Please design the guard that keeps walls and people away from one quadcopter propeller, on its outboard side. Datum: rotor axis, floor z = 0, outboard +x; mm.

The propeller is 190 across. Its tips pass at z = 102. A 5 N push on the guard's outer edge, toward the axis, must not bring it into the blades.

It hangs from the drive's deck, whose underside is z = 64 and whose rim has radius 20.2. Two M1.7 × 7 screws go up into the deck at radius 18, 30° either side of +x. A cover's skirt ends at z = 66, radius 21.5. From below, a landing cup presses up to 12 N on the guard at z = 62.4, x = 1.5 to 12, y = ±14.4 to ±15.9. A gear of radius 13.5 turns inside, at z = 59 to 61.6.

Stay within 120 of the axis. Every gram counts, as each craft carries four. We need 200,000 a year.

Stiffness per gram decides this part. A hoop at radius 108 mm covers the outboard side only, carried by a middle strut and two side struts at 78° that curl into its ends.

The struts start beside the deck's rim, at z = 62.4, and rise to z = 92. Beneath the blade tips that leaves about 12 mm. My estimate is that a 5 N push lifts the hoop 7 to 8 mm, still to be tested. Plain PP, about a quarter as stiff, would reach the blades, so I use PP with 30 % glass.

The struts taper from 2.8 × 5 mm at the root, where bending is greatest, to 2.5 × 3 mm. The hoop is 3.6 × 2.8 mm.

The collar is 1.6 mm thick under the deck, so the cup's load passes through it in compression. A step round the deck's rim centres it with 0.1 mm of play. It is injection moulded with the parting along the middles of the struts, whose oval sections release both ways.

CAD program (CadQuery, mm):

```python
"""Guard. A collar, two side struts that curl into the hoop, and a middle strut."""

import math
import cadquery as cq

THIN = 1.0
CLEAR = 1.9
POD_R = 21.5
DECK_Z = 64
GUARD_SCREW = 18
GUARD_SCREW_ANGLE = 30
GUARD_R, GUARD_Z, GUARD_ANGLE, GUARD_CORNER = 108, 92, 78, 11
HOOP, STRUT, STRUT_ROOT = (3.6, 2.8), (2.5, 3), (2.8, 5)  # (wide, deep); a 5 N bump leaves them clear of the blades
COLLAR_IN, COLLAR_R, COLLAR_Z, COLLAR_MID, COLLAR_TOP, COLLAR_ANGLE = 15.5, 26, 59.7, 62.4, 65.1, 85
COLLAR_EYE, COLLAR_EYE_R, STRUT_START = 2.4, 23, COLLAR_R - 4.5
RISE = ((COLLAR_R - 1, COLLAR_MID), (40, 65), (60, 72), (82, 80.5), (96, 88.5), (GUARD_R - 2.2, GUARD_Z))
SIDES = (-1, 1)


def lean(height, angle):
    return abs(height) * math.tan(math.radians(angle))


def polar(radius, angle, z=0):
    return cq.Vector(radius * math.cos(math.radians(angle)), radius * math.sin(math.radians(angle)), z)


def guard_screws():
    return [polar(GUARD_SCREW, side * GUARD_SCREW_ANGLE).toTuple()[:2] for side in SIDES]


rise_curve = cq.Edge.makeSpline([cq.Vector(*p) for p in RISE], [cq.Vector(1, 0), cq.Vector(1, 0)])


def guard_z(radius):
    """The height of the guard's dish at a radius."""
    if radius <= RISE[0][0]:
        return RISE[0][1]
    if radius >= RISE[-1][0]:
        return GUARD_Z
    low, high = 0.0, 1.0
    for _ in range(30):
        middle = (low + high) / 2
        low, high = (middle, high) if rise_curve.positionAt(middle).x < radius else (low, middle)
    return rise_curve.positionAt(low).y


def guard_section(middle, across, width, height):
    """An upright, nearly square oval about a point of the guard's plan, lifted onto the guard's dish."""
    full = lambda v: math.copysign(abs(v) ** 0.55, v)
    spots = [(middle + across * (width / 2 * full(math.cos(k * math.pi / 6))), height / 2 * full(math.sin(k * math.pi / 6))) for k in range(12)]
    spots = spots[3:] + spots[:3]
    points = [cq.Vector(p.x, p.y, guard_z(p.Length) + up) for p, up in spots]
    return cq.Wire.assembleEdges([cq.Edge.makeSpline(points, periodic=True, parameters=list(range(13)))])


along, across = polar(1, GUARD_ANGLE), polar(1, GUARD_ANGLE + 90)
straight = math.sqrt((GUARD_R - GUARD_CORNER) ** 2 - GUARD_CORNER ** 2)
centre = along * straight - across * GUARD_CORNER
hoop_angle = math.degrees(math.atan2(centre.y, centre.x))
sweep = GUARD_ANGLE + 90 - hoop_angle
size = lambda r: [tip + (root - tip) * max(0, straight - r) / (straight - STRUT_START) for root, tip in zip(STRUT_ROOT, STRUT)]
stations = [STRUT_START + (straight - STRUT_START) * k / 20 for k in range(20)]
rings = [guard_section(along * r, across, *size(r)) for r in stations]
for k in range(7):
    out = polar(1, GUARD_ANGLE + 90 - sweep * k / 6)
    rings.append(guard_section(centre + out * GUARD_CORNER, out, *(a + (b - a) * k / 6 for a, b in zip(STRUT, HOOP))))
stations = [STRUT_START + (GUARD_R - STRUT_START) * k / 20 for k in range(21)]
middle = [
    guard_section(cq.Vector(r, 0), cq.Vector(0, 1), size(r)[0] + 2.5 * max(0, (r - 96) / 12) ** 2, size(r)[1] - 0.6 * max(0, (r - 96) / 12) ** 2)
    for r in stations
]
strut = cq.Solid.makeLoft(rings)
hoop = cq.Solid.revolve(cq.Face.makeFromWires(rings[-1]), 2 * hoop_angle, cq.Vector(0, 0, 0), cq.Vector(0, 0, -1))
seat = POD_R - THIN - 0.2

collar = (
    cq.Workplane("XZ")
    .polyline([
        (COLLAR_IN, COLLAR_MID), (COLLAR_R - 2, COLLAR_MID), (COLLAR_R - 1.8, COLLAR_Z), (COLLAR_R - 0.2, COLLAR_Z), (COLLAR_R, COLLAR_MID),
        (COLLAR_R - 0.2, COLLAR_TOP), (seat + 0.1, COLLAR_TOP), (seat, DECK_Z), (COLLAR_IN + 0.1, DECK_Z),
    ])
    .close()
    .revolve(2 * COLLAR_ANGLE, (0, 0, 0), (0, 1, 0))
    .rotate((0, 0, 0), (0, 0, 1), -COLLAR_ANGLE)
)
screws = (
    cq.Workplane("XY", origin=(0, 0, COLLAR_Z))
    .pushPoints(guard_screws())
    .circle(CLEAR / 2)
    .extrude(COLLAR_TOP - COLLAR_Z)
)
eye = cq.Solid.makeCone(COLLAR_EYE / 2, COLLAR_EYE / 2 + lean(1, 5), 1, cq.Vector(COLLAR_EYE_R, 0, COLLAR_TOP - 1), cq.Vector(0, 0, 1))

result = (
    collar
    .union(cq.Workplane("XY").newObject([strut, strut.mirror("XZ"), hoop, cq.Solid.makeLoft(middle)]))
    .cut(screws)
    .cut(cq.Workplane(obj=eye))
)
```
